- Carries 3 kg of shopping over a tricycle's front wheel, and turns with the fork.
- Datum: centre of the basket's underside; x forward, z up.
- Below: two 4 mm wires run fore and aft at y = ±50, with a plate under them. M5 screws come through at x = 10, y = ±45.
- Behind: a steel bracket with two M5 screws at y = ±12, x = −115, z = 206. Its face leans back 7.3°.
- A separate rim closes the top edge and a separate tray cups the foot, up to z = 18.
- Load: 40 N, doubled over potholes.
- Rain must run out, and a pencil must not fall through the sides.
- Sun all year.
- 10,000 a year.

A wire basket would let small things out, and 10,000 a year pays for a mould, so I choose polypropylene stabilised against sunlight. The walls are 2 mm.

The foot is 178 × 248 mm and the height 220 mm. Each side flares by 28 mm, which matches the bracket's 7.3° lean and frees the core easily. Four slides form the openings from outside.

Above the tray there are 25 rows of slots, 4.5 mm high at a pitch of 7.5 mm, so air passes and a pencil doesn't. Sixteen pairs of upright ribs, each rib 3 mm wide, join the floor to the top edge.

Screws need solid wall. The top three rows therefore stop short of the middle and leave a dipped panel behind, where the bracket's two holes are drilled. The front has the same panel. The lowest slots start 19 mm above the floor, and screws fill its two screw holes, so without drains that much rain would stand in the basket. Four 6 mm holes at x = ±60, y = ±90 let it out, clear of the wires and the plate. The tray lies against the floor and would close them, so I ask its designer for the same four holes in line.

CAD program (CadQuery, mm):

```python
"""Basket."""

from math import atan, cos, degrees, radians, sin
import cadquery as cq

SIDES = (-1, 1)  # right, left
BASKET_FOOT = (178, 248, 54)
BASKET_H = 220
BASKET_FLARE = 28
BASKET_WALL = 2
SLAT_FROM = 21
SLAT_ROWS = 25
SLAT_PITCH = 7.5
SLAT_GAP = 4.5
RIB_W, RIB_GAP, PAIR_PITCH, TIES = 3, 3, (48, 58), (0, 6, 12, 17, 22, 25)  # pairs of ribs, at foot and rim; only these slats run through a pair
DIP = {22: 52, 23: 80, 24: 100}  # half the panel's width in the top rows
HANGER_SCREWS = (12, 208)
FOOT_SCREWS = (10, 45)
DRAINS, DRAIN_D = (60, 90), 6

BASKET_LEAN = degrees(atan(BASKET_FLARE / BASKET_H))
BASKET_BACK = cq.Plane(
    origin=(-BASKET_FOOT[0] / 2, 0, 0),
    xDir=(0, 1, 0),
    normal=(cos(radians(BASKET_LEAN)), 0, sin(radians(BASKET_LEAN))),
)  # on the basket: its y runs up the outside of the back wall
HANGER_HOLES = [(s * HANGER_SCREWS[0], HANGER_SCREWS[1]) for s in SIDES]
FOOT_HOLES = [(FOOT_SCREWS[0], s * FOOT_SCREWS[1]) for s in SIDES]
DRAIN_HOLES = [(s * DRAINS[0], t * DRAINS[1]) for s in SIDES for t in SIDES]  # the tray needs the same four in line


def basket_form(grow, low, high):
    """The basket's flaring form between two heights, grown outward."""
    out = grow + BASKET_FLARE * low / BASKET_H
    outline = (
        cq.Sketch()
        .rect(BASKET_FOOT[0] + 2 * out, BASKET_FOOT[1] + 2 * out)
        .vertices()
        .fillet(BASKET_FOOT[2] + out)
    )
    return (
        cq.Workplane("XY", origin=(0, 0, low))
        .placeSketch(outline)
        .extrude(high - low, taper=-BASKET_LEAN)
    )


def basket_windows():
    """One quarter's: slots between pairs of ribs that fan out, and slits within the pairs. The top band dips to a panel in front, and behind for the hanger."""
    flat_x, flat_y = (size / 2 - BASKET_FOOT[2] for size in BASKET_FOOT[:2])
    pair, windows = RIB_GAP / 2 + RIB_W, []

    def rib(k, z):
        return k * (PAIR_PITCH[0] + (PAIR_PITCH[1] - PAIR_PITCH[0]) * z / BASKET_H)

    def rows(first, last):
        return SLAT_FROM + first * SLAT_PITCH, SLAT_FROM + last * SLAT_PITCH + SLAT_GAP

    # the normal of XZ points to -y, so outward is negative there
    for plane, out, reach, half, pairs, panel in (("YZ", 1, flat_x, flat_y, 3, DIP), ("XZ", -1, flat_y, flat_x, 2, {})):
        outlines = []
        for k in range(pairs):
            for row in range(SLAT_ROWS):
                corner = half + (BASKET_FOOT[2] + BASKET_FLARE * rows(row, row)[1] / BASKET_H) * sin(radians(45)) + 1
                outlines.append([(max(rib(k, z) + pair, panel.get(row, 0)), rib(k + 1, z) - pair if k < pairs - 1 else corner, z) for z in rows(row, row)])
            outlines += [[(max(rib(k, z) - RIB_GAP / 2, panel.get(last - 1, 0)), rib(k, z) + RIB_GAP / 2, z) for z in rows(first, last - 1)] for first, last in zip(TIES, TIES[1:])]
        wall = cq.Workplane(plane).workplane(offset=out * (reach + BASKET_FOOT[2] / 2))
        for (a, b, low), (c, d, high) in outlines:
            if b > a + 1:
                wall = wall.polyline([(a, low), (b, low), (d, high), (c, high)]).close()
        windows += wall.extrude(out * 60, combine=False).solids().vals()
    return windows


def basket_shell():
    screws = cq.Workplane("XY").pushPoints(FOOT_HOLES).circle(5.5 / 2).extrude(3, both=True)
    drains = cq.Workplane("XY").pushPoints(DRAIN_HOLES).circle(DRAIN_D / 2).extrude(3, both=True)
    return (
        basket_form(0, 0, BASKET_H)
        .cut(basket_form(-BASKET_WALL, BASKET_WALL, BASKET_H))
        .cut(screws)
        .cut(drains)
    )


quarter = basket_windows()
half = [*quarter, *(window.mirror("XZ") for window in quarter)]
windows = [*half, *(window.rotate(cq.Vector(0, 0, 0), cq.Vector(0, 0, 1), 180) for window in half)]
hanger_screws = cq.Workplane(BASKET_BACK).pushPoints(HANGER_HOLES).circle(5.5 / 2).extrude(5, both=True)

result = (
    basket_shell()
    .cut(hanger_screws)
    .cut(cq.Workplane("XY").newObject(windows))
)
```
